A toy robot's head is split on a plane through its neck axis, and this is the rear half; 50,000 are needed a year. Measured from a datum point on that axis, it shares with the face half a journal that turns in a fixed collar, whose 20.5 mm bore runs from 1.7 mm above the datum to 2.3 mm below, with a rubber ring of 18 mm bore and 1.5 mm cord giving about 0.3 N m of friction, and six thin leads pass up through it. The head is turned by hand, and the robot may be lifted by it. Inside, a 27 mm speaker with a 2.5 mm rim sits 32 mm up and must be heard from behind, and an infrared receiver 51 mm up has to see backward through the closed shell.

The receiver settles the material: ABS in a black dye that looks opaque but lets infrared pass, so the shell is its own window. It is injection moulded with a 1.8 mm wall. The ears and cheek guards stand out from the shell, and over its plain hollow the wall there would be 3 to 5 mm thick and show sink marks. The core therefore widens behind them from the parting, which leaves about 1.8 mm there too.

Half of the neck journal is moulded on, 20.2 mm across, with a groove of 18 mm root diameter. That leaves 1.25 mm for the 1.5 mm ring, a squeeze of 17 %. A 25 mm flange below the bearing keeps the head from being pulled off, and a 14.5 mm bore takes the leads. The speaker drops into a 27.3 mm recess in a round wall and is held by two screws with M3 washers, which reach 1.1 mm over its rim; the bare 4.2 mm heads would miss it by 0.3 mm. In the shell behind it, 17 holes of 1.6 mm let the sound out. Four screws join the halves, and their heads lie in wells at the back, away from the face.

CAD program (build123d, mm):

```python
"""Head back. The origin is the datum on the neck axis; Y points up that axis and Z to the rear, and the parting lies in XY."""

import math
from bisect import bisect
from collections import namedtuple
from functools import cache
from itertools import accumulate
from build123d import *

WALL = 1.8
DRAFT, PIN_DRAFT, COLUMN_DRAFT, SKIN_DRAFT = 1, 0.6, 0.8, 1.5
FIT, PLAY = 0.1, 0.3  # a side for locating, and between moving faces
SPIGOT, SEAT, BOSS_WALL, PILOT_DEPTH = 1, 2.8, 1.2, 10  # screw joints, from the parting
ROOT = 0.5
Screw = namedtuple("Screw", "d head height well boss pilot clear")
SMALL = Screw(2.2, 4.2, 1.83, 4.7, 4.6, 1.7, 2.4)
RING_GROOVE = 2
JOURNAL_PLAY = 0.15
SWIVEL_GAP = 1.25
SWIVEL_RING = 18
SWIVEL_BORE = SWIVEL_RING + 2 * SWIVEL_GAP
SWIVEL_LENGTH, SWIVEL_FLANGE, SWIVEL_HOLLOW, SWIVEL_LUG, SWIVEL_LUG_WIDTH = 4, 12.5, 14.5, 16, 4
NECK_R, NECK_BASE = 21.3, 2
SKULL = [(18.5, 8, 4), (27.5, 30, 36), (21, 52, 20), (9.5, 63.6, 9), (0, 61.3, 10)]
SKULL_DEPTH = 35
EAR = [(20, 24), (27.7, 24), (27.6, 30), (26.9, 30.4, 0.4), (26.7, 36), (25.9, 36.4, 0.4), (24.9, 42.5), (20, 44)]
CHEEK, CHEEK_KNOB = [(19.6, 10.5, 1), (24.5, 10.5, 3), (26.6, 25, 1), (20.5, 25, 1)], ((24.2, 11.6), 7.4, (3, 8))  # the knob's place, diameter, and depth behind and before the seam
HEAD_SCREWS = [(11, 52), (-11, 52), (13, 9.7), (-13, 9.7)]
SPEAKER_D, SPEAKER_AT, SPEAKER_DEPTH, SPEAKER_RIM = 27, (0, 32), 19.5, 2.5
SPEAKER_SCREWS = [(x * (SPEAKER_D / 2 + 2.4), SPEAKER_AT[1]) for x in (-1, 1)]
SPEAKER_HOLES = [(4, 5), (8, 7), (11.3, 5)]  # radius and count


def corners(outline):
    """Each corner's point, radius, and the directions that enter and leave it; and the sense in which the outline runs."""
    points = [Vector(*c[:2]) for c in outline]
    ways = [(b - a).normalized() for a, b in zip(points, points[1:] + points[:1])]
    sense = math.copysign(1, sum(a.cross(b).Z for a, b in zip(points, points[1:] + points[:1])))
    return [(p, c[2] if len(c) > 2 else 0, ways[k - 1], ways[k]) for k, (p, c) in enumerate(zip(points, outline))], sense


def grown(outline, by):
    """The outline moved outward."""
    found, sense = corners(outline)
    out = []
    for point, radius, a, b in found:
        point += Vector(a.Y + b.Y, -a.X - b.X) * (sense * by / (1 + a.dot(b)))
        out.append((point.X, point.Y, radius and max(radius + by * sense * math.copysign(1, a.cross(b).Z), 0.7)))
    return out


def wire(outline):
    edges, runs = [], []
    for point, radius, a, b in corners(outline)[0]:
        lead = radius * math.tan(math.acos(a.dot(b)) / 2)
        runs.append((point - a * lead, point + b * lead, a))
    for (start, end, way), (after, _, _) in zip(runs, runs[1:] + runs[:1]):
        if (end - start).length > 1e-6:
            edges.append(Edge.make_tangent_arc(start, way, end))
        if (after - end).length > 1e-6:
            edges.append(Edge.make_line(end, after))
    return Wire(edges)


def rect(x0, x1, y0, y1, radius=0):
    return [(x0, y0, radius), (x1, y0, radius), (x1, y1, radius), (x0, y1, radius)]


def both_sides(half):
    """A symmetric outline from its right half."""
    return [*half, *[(-c[0], *c[1:]) for c in half[::-1] if c[0]]]


def polar(radius, angle, about=(0, 0)):
    return about[0] + radius * math.cos(math.radians(angle)), about[1] + radius * math.sin(math.radians(angle))


def block(outline, z0, z1, draft=DRAFT, edge=0):
    """The outline at z0, extruded to z1. It narrows by the draft (a negative one widens it); edge rounds the far end."""
    if draft < 0:
        return block(grown(outline, abs(z1 - z0) * math.tan(math.radians(-draft))), z1, z0, -draft)
    face = Face(wire(outline[::int(corners(outline)[1])]))
    way = (0, 0, abs(z1 - z0))
    solid = Solid.extrude_taper(face, way, draft) if draft else Solid.extrude(face, way)
    if edge:
        solid = solid.fillet(edge, solid.faces().sort_by(Axis.Z)[-1].edges())
    return Pos(0, 0, z0) * (solid if z1 > z0 else solid.mirror(Plane.XY))


def turned(profile, axis=Axis.Z, arc=360):
    """A profile of (radius, height) revolved about the axis."""
    return Plane(axis.position, z_dir=axis.direction).location * Solid.revolve(Plane.XZ * Face(wire(profile)), arc, Axis.Z)


def post(at, d, z0, z1, draft=PIN_DRAFT, edge=0):
    """A round block, d across at z0."""
    far = d / 2 - abs(z1 - z0) * math.tan(math.radians(draft))
    return Pos(*at) * turned([(0, z0), (d / 2, z0), (far, z1, edge), (0, z1)])


def half_turned(profile, at=(0, 0), angle=90, sunk=0):
    """The upper half of a profile of (radius, length) revolved about a line in the parting; a core's reaches just under it."""
    whole = Solid.revolve(Face(wire([(c[1], c[0], *c[2:]) for c in profile])).rotate(Axis.X, -sunk), 180 + 2 * sunk, Axis.X)
    return Location((*at, 0), angle) * whole


def bore(d, start, end, at=(0, 0), angle=90):
    """The half of a bore that lies in the parting."""
    return half_turned(rect(0, d / 2, start, end), at, angle, 15)


def evenly(rows, count):
    """Rows at even steps, on curves that pass through the given ones and never overshoot them."""
    steps = [math.hypot(b[0] - a[0], math.dist(a[1:], b[1:]) / 2) for a, b in zip(rows, rows[1:])]
    rates = [[(v - u) / h for u, v in zip(a, b)] for a, b, h in zip(rows, rows[1:], steps)]
    slopes = [rates[0], *([2 * p * q / (p + q) if p * q > 0 else 0 for p, q in zip(a, b)] for a, b in zip(rates, rates[1:])), [0, *rates[-1][1:]]]
    out = []
    for i in range(count):
        s, k = i * sum(steps) / (count - 1), 0
        while k < len(steps) - 1 and s > steps[k]:
            s, k = s - steps[k], k + 1
        t, h = s / steps[k], steps[k]
        out.append([(1 + 2 * t) * (1 - t) ** 2 * a + t * (1 - t) ** 2 * h * p + t * t * (3 - 2 * t) * b + t * t * (t - 1) * h * q
                    for a, b, p, q in zip(rows[k], rows[k + 1], slopes[k], slopes[k + 1])])
    return out


def faired(rows, count, degree=70):
    """Rows on one smooth curve that follows the given ones, closer together at its ends."""
    poles = evenly(rows, degree + 1)
    spots = [(1 - math.cos(math.pi * k / (count - 1)) + k / (count - 1)) / 3 for k in range(count)]
    return [[sum(math.comb(degree, i) * t ** i * (1 - t) ** (degree - i) * v for i, v in enumerate(column)) for column in zip(*poles)] for t in spots]


def rounded(height, insets, fullness=2):
    """Rows of a crown that comes in by insets (left, right, bottom, top). Fullness 2 is an ellipse, 4 a cushion."""
    turns = [math.radians(a) for a in (0, 5, 15, 30, 45, 60, 75, 85, 90)]
    return [(height * math.sin(t) ** (2 / fullness), *(i * (1 - abs(math.cos(t)) ** (2 / fullness)) for i in insets)) for t in turns]


def pillow(outline, rows, wall=0, spots=44, levels=13):
    """A sculpted half, lofted from its outline in the parting through rows (height, insets left, right, bottom, top), with draft added.
    With a wall: the room inside it."""
    size, height = wire(outline).bounding_box(), rows[-1][0]
    table = [(z, *(i + z * math.tan(math.radians(SKIN_DRAFT)) for i in insets)) for z, *insets in evenly(rows, 200)]
    if wall:
        inner = lambda z, k: max(row[k] + math.sqrt(max(wall ** 2 - (row[0] - z) ** 2, 0)) for row in table if abs(row[0] - z) <= wall + 1e-6)
        heights = [row[0] * (height - wall + 0.5) / height - 0.5 for row in (*table[:190:10], table[-1])]
        table = [(z, *(inner(z, k) for k in range(1, 5))) for z in heights]
    rim = wire(grown(outline[::int(corners(outline)[1])], -wall))
    fine, own = rim.positions([k / 360 for k in range(360)]), rim.bounding_box()
    ways = [b - a for a, b in zip(fine, fine[1:] + fine[:1])]
    run = [0, *accumulate(1 + 0.7 * ways[k - 1].get_angle(ways[k]) for k in range(360))]
    picks = sorted({bisect(run, run[-1] * k / spots) - 1 for k in range(spots)})
    shares = [((fine[k].X - own.min.X) / own.size.X, (fine[k].Y - own.min.Y) / own.size.Y) for k in picks]
    sections = [[(size.min.X + left + a * (size.size.X - left - right), size.min.Y + low + b * (size.size.Y - low - high), z) for a, b in shares]
                for z, left, right, low, high in faired(table, levels)]
    marks, wires = [*picks, 360], []
    cuts = [len(picks) * k // 4 for k in range(5)]
    for points in sections:
        whole = Edge.make_spline(points, periodic=True, parameters=marks).geom_adaptor()
        wires.append(Wire([Edge.make_spline([*points, points[0]][a:b + 1], [Vector(whole.DN(marks[k], 1)) for k in (a, b)], parameters=marks[a:b + 1], scale=False)
                           for a, b in zip(cuts, cuts[1:])]))
    return Solid.make_loft(wires)


def over_parting(edges):
    return [edge for edge in edges if edge.bounding_box().max.Z > 0.1]


def eased(hollow, cuts, radius=ROOT):
    """The hollow less the cuts, with a fillet where it meets them."""
    left = Part((hollow - cuts).solids())
    return left.fillet(radius, over_parting(new_edges(hollow, *cuts, combined=left)))


def tube(at, outer, inner, start, end=60, deep=60):
    """A cored boss whose free end lies at start."""
    return post(at, outer, start, end, -DRAFT) - post(at, inner, start - 1, min(start + deep, end + 1), DRAFT)


def reaches(places):
    return [(place[:2], place[2] if len(place) > 2 else 0) for place in places]


def wells(places, screw):
    """Cuts into the outside of the half that takes the screw heads."""
    return [post(at, screw.well, SEAT - reach, 70, -PIN_DRAFT) for at, reach in reaches(places)]


def columns(places, screw):
    """The walls round those wells."""
    return [post(at, screw.well + 2 * BOSS_WALL, -1 - reach, 70, -COLUMN_DRAFT) for at, reach in reaches(places)]


def sockets(places, screw, gap=0):
    """In each column's end a recess with a lead-in for the other half's spigot, and the clearance hole."""
    r = screw.boss / 2 + FIT
    profile = [(0, -0.4), (r + 0.4, -0.4), (r, 0.4), (r, SPIGOT + gap), (screw.clear / 2, SPIGOT + gap), (screw.clear / 2, SEAT + 0.5), (0, SEAT + 0.5)]
    return [Pos(*at, -reach) * turned(profile) for at, reach in reaches(places)]


def bosses(places, screw, start=-2):
    return [post(at, screw.boss + 0.1 * (not reach), reach - SPIGOT if reach else start, 70, -PIN_DRAFT) for at, reach in reaches(places)]


def pilots(places, screw, start=-SPIGOT, depth=PILOT_DEPTH):
    return [post(at, screw.pilot + 0.08, start - 0.5, start + depth) for at in places]


def swivel(at, angle, lug):
    """Half of a journal that starts at a shoulder: a groove for the friction ring, a flange behind the bearing, and on one half the lug that ends its turn."""
    r, root, end = SWIVEL_BORE / 2 - JOURNAL_PLAY, SWIVEL_RING / 2, SWIVEL_LENGTH + 2 * PLAY
    groove, face = ((end - RING_GROOVE) / 2, (end + RING_GROOVE) / 2), end + 2.2
    journal = half_turned([(0, -3), (r, -3), (r, groove[0] - 0.08), (root, groove[0]), (root, groove[1]), (r, groove[1] + 0.08), (r, end - 0.08),
                           (SWIVEL_FLANGE, end + 0.08), (SWIVEL_FLANGE, face), (0, face + 0.5)], at, angle)
    if lug:
        journal += Location((*at, 0), angle) * block(rect(end + 0.15, face, -SWIVEL_LUG_WIDTH / 2, SWIVEL_LUG_WIDTH / 2), SWIVEL_HOLLOW / 2 + 1, SWIVEL_LUG, PIN_DRAFT)
    return journal


def moulding(outside, inside, *side_cores):
    """The piece: what its cavity leaves, less what its core and side cores take."""
    with BuildPart() as piece:
        add(outside)
        for hollow in (inside, *side_cores):
            if hollow:
                add(hollow, mode=Mode.SUBTRACT)
    return piece.part


def neck(wall=0):
    return half_turned([(0, NECK_BASE + wall - 0.8), (NECK_R - wall, NECK_BASE + wall + 0.8, wall / 2), (NECK_R + 2.4 - wall, 25), (12 - wall, 34), (0, 34)], sunk=2 * bool(wall))


def ears(depth):
    """Stepped plates on both sides of the helmet, over the cheek guards."""
    plate = block(EAR, 0, depth) + block(CHEEK, 0, depth - 2.5, edge=0.8)
    return [plate, plate.mirror(Plane.YZ)]


def ear_rooms(depth):
    """The room behind those plates, so that they don't sink. It runs inward into the shell's own, and the cheek's runs up into the ear's."""
    ear, cheek = [(15, 24), *EAR[1:-1], (15, 45.5)], [(15, 10.5), CHEEK[1], (27.3, 30), (15, 30)]
    ear, cheek = ([(x, y, ROOT) for x, y, _ in grown(outline, -WALL)] for outline in (ear, cheek))
    space = block(ear, -1, depth - WALL) + block(cheek, -1, depth - 2.5 - WALL)
    return [space, space.mirror(Plane.YZ)]


def cheek_knobs(front, wall=0):
    (x, y), d, depths = CHEEK_KNOB
    return [post((way * x, y), d - 2 * wall, -bool(wall), depths[front] - wall, DRAFT, 0.5 if wall else 1.2) for way in (-1, 1)]


@cache
def head_back_forms():
    rows = rounded(SKULL_DEPTH, (22, 22, 24, 24), 2.15)
    with BuildPart() as outside:
        add(pillow(both_sides(SKULL), rows))
        add([neck(), *ears(8), *cheek_knobs(False)])
        add(swivel((0, NECK_BASE), -90, False))
        add(wells(HEAD_SCREWS, SMALL), mode=Mode.SUBTRACT)
    with BuildPart() as inside:
        add(eased(pillow(both_sides(SKULL), rows, WALL) + neck(WALL), [tube(SPEAKER_AT, SPEAKER_D + 2.8, SPEAKER_D - 2, SPEAKER_DEPTH), *columns(HEAD_SCREWS[:2], SMALL)]))
        add([*cheek_knobs(False, WALL), *ear_rooms(8)])
        add([*columns(HEAD_SCREWS[2:], SMALL), *bosses(SPEAKER_SCREWS, SMALL, SPEAKER_DEPTH)], mode=Mode.SUBTRACT)
        holes = [post(polar(r, 90 + 360 * (k + n % 2 / 2) / count, SPEAKER_AT), 1.6, SKULL_DEPTH - 8, SKULL_DEPTH + 1, DRAFT) for n, (r, count) in enumerate(SPEAKER_HOLES) for k in range(count)]
        add([*sockets(HEAD_SCREWS, SMALL), bore(SWIVEL_HOLLOW, -10, 6), post(SPEAKER_AT, SPEAKER_D + 0.3, SPEAKER_DEPTH - 1, SPEAKER_DEPTH + SPEAKER_RIM),
             *pilots(SPEAKER_SCREWS, SMALL, SPEAKER_DEPTH, 6.5), *holes])
    return outside.part, inside.part


result = moulding(*head_back_forms())
```
